Design the roller that touches the floor when an indoor robot is pushed and tips onto its nose. It normally hangs clear and turns only now and then, on clean hard floors and over door strips.

- Axle: a steel shoulder, 8 mm diameter and 16 mm long, 33 mm above the floor.
- On one side a flat steel face closes the shoulder. It reaches 10 mm to the front and back of the axle and 12 mm above it; from there a 6 mm radius rounds it away from the roller. On the other side is a screw head of 13 mm diameter.
- Floor clearance at rest: 12 to 14 mm.
- The roller stands in an opening 46 mm long in the direction of travel.
- Load: 400 N.
- No greasing, and no marks on vinyl floors.
- Yearly need: 600.

With the axle at 33 mm, a 40 mm diameter leaves 13 mm under the roller and 3 mm to each end of the opening.

Acetal runs dry on steel, so the roller needs neither bush nor grease. At 400 N the bore sees 400 / (8 × 15.6) = 3.2 MPa. It is turned from rod in two set-ups.

The bore is 8.2 mm, for 0.2 mm of play on the shoulder. The width of 15.6 mm leaves 0.4 mm endways. A hub of 30 mm diameter stands 0.6 mm proud on both sides, and runs against the steel face. It gains little: the flat of that face ends at most √(10² + 12²) = 15.6 mm from the axis, short of the rim, so plain sides would rub only 0.6 mm further out than the hub does. They would serve as well, and save turning the steps. Chamfers of 2 mm keep sharp edges off the vinyl.

The model, in build123d:

```python
"""Front guard roller, modelled about its own middle with the axle along Z.

FRONT_ROLLER holds the axle's place on the robot (x, y and height above the floor) and the roller's diameter.
"""

from build123d import *

FRONT_ROLLER = (-207, 45, 33, 40)
ROLLER_W, ROLLER_CHAMFER, ROLLER_HUB, ROLLER_STEP = 15.6, 2, 30, 0.6
ROLLER_BORE = 8.2
d = FRONT_ROLLER[3]
step = ROLLER_STEP

with BuildPart() as wheel:
    Cylinder(d / 2, ROLLER_W - 2 * step)
    chamfer(wheel.edges().filter_by(GeomType.CIRCLE), ROLLER_CHAMFER)
    if step:
        Cylinder(ROLLER_HUB / 2, ROLLER_W)
    Hole(ROLLER_BORE / 2)

result = wheel.part
```
